- Carries one side of a folding drone arm's hinge; each hinge has two, facing each other.
- Measured inward from the outer face of the aluminium ear: the ear is 6 mm thick, with room for a hole up to 7 mm.
- The arm's cheek runs from 6.15 to 10.25 mm and has a 5 mm bore. It turns 90 degrees by hand.
- Cables pass just beyond the cheek, so nothing may stick out there.
- The cheek pushes sideways with up to 620 N.
- It goes in from outside, after the arm is in place, and must come out for service.
- Dust, vibration, no grease. 1,600 a year.

It goes in from outside and has to come out again, so it is a screw with a plain end. The thread holds in the ear, and the cheek turns on a 4.97 mm journal. Medium thread lock, on the thread only, keeps vibration and the turning cheek from working the pin loose; a hexagon key still undoes it. The thread is M6 x 0.75, whose core in the ear is 5.19 mm, so the journal passes through. The core of a coarse M6 is 4.92 mm, and it would not.

The pin is 10.1 mm long under its head, 0.15 mm short of the cables' side of the cheek. The push acts about 2.75 mm beyond the thread: 620 x 2.75 / 12 mm³ = 140 MPa, modest for tempered stainless 420.

It is turned from bar. The domed head is 8 mm across and 2.2 mm high, with a broached 2.5 mm hexagon.

The model, in build123d:

```python
"""Pivot pin. A trunnion screw: its thread holds in the ear, and the tongue's cheek turns on its plain end."""

from build123d import *

LEAD_IN = 0.4
PIVOT_HEAD, PIVOT_DOME = (8, 2.2), 1.5
PIVOT_D, PIVOT_PLAY, PIVOT_M, PIVOT_RELIEF, PIVOT_HEX = 5, 0.03, 6, 1.3, (2.5, 1.8)  # a stub in each ear, so that the leads cross the axis
BLOCK_W = 31
BLOCK_GAP = 19
EAR_T = (BLOCK_W - BLOCK_GAP) / 2
TONGUE_PLAY = 0.3
WAY_W = 10.5
PIVOT_L = (BLOCK_W - WAY_W - TONGUE_PLAY) / 2  # its end stays inside the tongue's cheek
DOWN = (Align.CENTER, Align.CENTER, Align.MAX)
SIDE = Plane.XZ  # sketches of side profiles: X right, Z up


def outline(points):
    """A polygon; a third number rounds that corner."""
    with BuildSketch(mode=Mode.PRIVATE) as shape:
        with BuildLine():
            Polyline(*[p[:2] for p in points], close=True)
        make_face()
        for x, y, *radius in points:
            if radius and radius[0]:
                fillet(shape.vertices().sort_by_distance((x, y, 0))[0], radius[0])
    return Sketch([f if f.normal_at().Z > 0 else -f for f in shape.sketch.faces()])


def sink(d, depth):
    """A round hole from each active place downward."""
    Cylinder(d / 2, depth, align=DOWN, mode=Mode.SUBTRACT)


(head, high), (flats, deep) = PIVOT_HEAD, PIVOT_HEX
journal, crest = (PIVOT_D - PIVOT_PLAY) / 2, PIVOT_M / 2
end = TONGUE_PLAY / 2 - EAR_T
half = [(0, high), (head / 2, high, PIVOT_DOME), (head / 2, 0), (journal, 0), (journal, -PIVOT_RELIEF), (crest, -PIVOT_RELIEF), (crest, end + crest - journal),
        (journal, end), (journal, LEAD_IN - PIVOT_L), (journal - LEAD_IN, -PIVOT_L), (0, -PIVOT_L)]
with BuildPart() as pin:
    revolve(SIDE * outline(half), Axis.Z)
    with BuildSketch(Plane.XY.offset(high)):
        RegularPolygon(flats / 2, 6, major_radius=False)
    extrude(amount=-deep, mode=Mode.SUBTRACT)
    with Locations((0, 0, high)):
        sink(flats, deep + LEAD_IN)  # room for the broach's chips

result = pin.part
```
